- The upright core of a kebab skewer; meat is threaded on it and turns with it.
- Datum: the floor of a round socket in the skewer's foot, 17 mm across and 20 mm deep. A 5 mm disc on top of the foot has a 12.3 mm square hole. The disc is welded to the foot and to the bar.
- A loose meat plate with a 12.6 mm wide slot is turned by the bar, just above the disc. The plate and disc carry the meat's weight.
- At the top a 40 mm tip screws in with an M6 × 12 thread. Its straight part, from 6 to 34 mm above its seat, must run in a bearing from 701 to 705 mm.
- Torque: up to 40 N m. A stalled cutter can push sideways with 400 N, anywhere from 75 to 670 mm. The lower support is 74 mm below the datum.
- Food contact; 200 a year.

A 12 mm square bar fits the disc's hole and turns the plate by its flats, so no key is needed. Its 1 mm corner radii bring the diagonal to about 16.1 mm, which enters the 17 mm socket. It is 304 bar stock, sawn to length, its corners ground to the radius, with an M6 thread 14 mm deep in the top.

The tip's straight part allows a length of 671 to 695 mm. At 676 mm the tip ends 11 mm above the bearing.

Torsion is modest: 40,000 / (0.208 × 12³) = 111 MPa. Bending is the weak spot. The bar turns, so a push can come across its corners, where the section modulus is only about 210 mm³. A 400 N stall at mid-span then gives 400 × 777 / 4 / 210 = 370 MPa, more than the roughly 210 MPa that annealed 304 guarantees. Meat round the bar spreads the push, but a nearly bare bar can bend, so cold-drawn stock with a proof strength of at least 450 MPa should be ordered. The weld softens it at the disc. There the bending is at most 400 × 628 / 777 × 99 / 210 = 152 MPa, from a push at 75 mm across the corners, where torsion adds no shear. Square on a flat, the same push gives 32,000 / 288 = 111 MPa, and with the torsion √(111² + 3 × 111²) = 222 MPa. That is just over 210 MPa, so the surface can yield at the middle of a flat, but the bar holds: the whole section yields only at 12³ / 4 × 210 = 90,700 N mm of bending alone or 12³ / 3 × 210 / √3 = 69,800 N mm of torque alone, and (32,000 / 90,700)² + (40,000 / 69,800)² = 0.45, well under 1.

The model, in CadQuery:

```python
"""Skewer bar. It stands on the socket's floor, the brief's datum, which is at z = 262 here."""

import math
import cadquery as cq

PITCH = {3: 0.5, 4: 0.7, 5: 0.8, 6: 1, 8: 1.25, 10: 1.5, 16: 2}  # ISO 261, coarse
TAP_DRILL = {3: 2.5, 4: 3.3, 5: 4.2, 6: 5, 8: 6.8, 10: 8.5, 16: 14}

BAR = 12
BAR_Z = (262, 938)


def tap_blind(top, d, depth):
    """A tapped hole down from z = top that ends in the drill's point."""
    r = TAP_DRILL[d] / 2
    drill_end = top - depth - 3 * PITCH[d]
    return (
        cq.Workplane("XZ")
        .polyline([
            (0, top),
            (d / 2, top),
            (d / 2, top - depth),
            (r, top - depth),
            (r, drill_end),
            (0, drill_end - r / math.tan(math.radians(59))),
        ])
        .close()
        .revolve(360, (0, 0, 0), (0, 1, 0))
    )


bar = (
    cq.Workplane("XY", origin=(0, 0, BAR_Z[0]))
    .rect(BAR, BAR)
    .extrude(BAR_Z[1] - BAR_Z[0])
    .edges("|Z")
    .fillet(1)
    .cut(tap_blind(BAR_Z[1], 6, 14))
)

result = bar
```
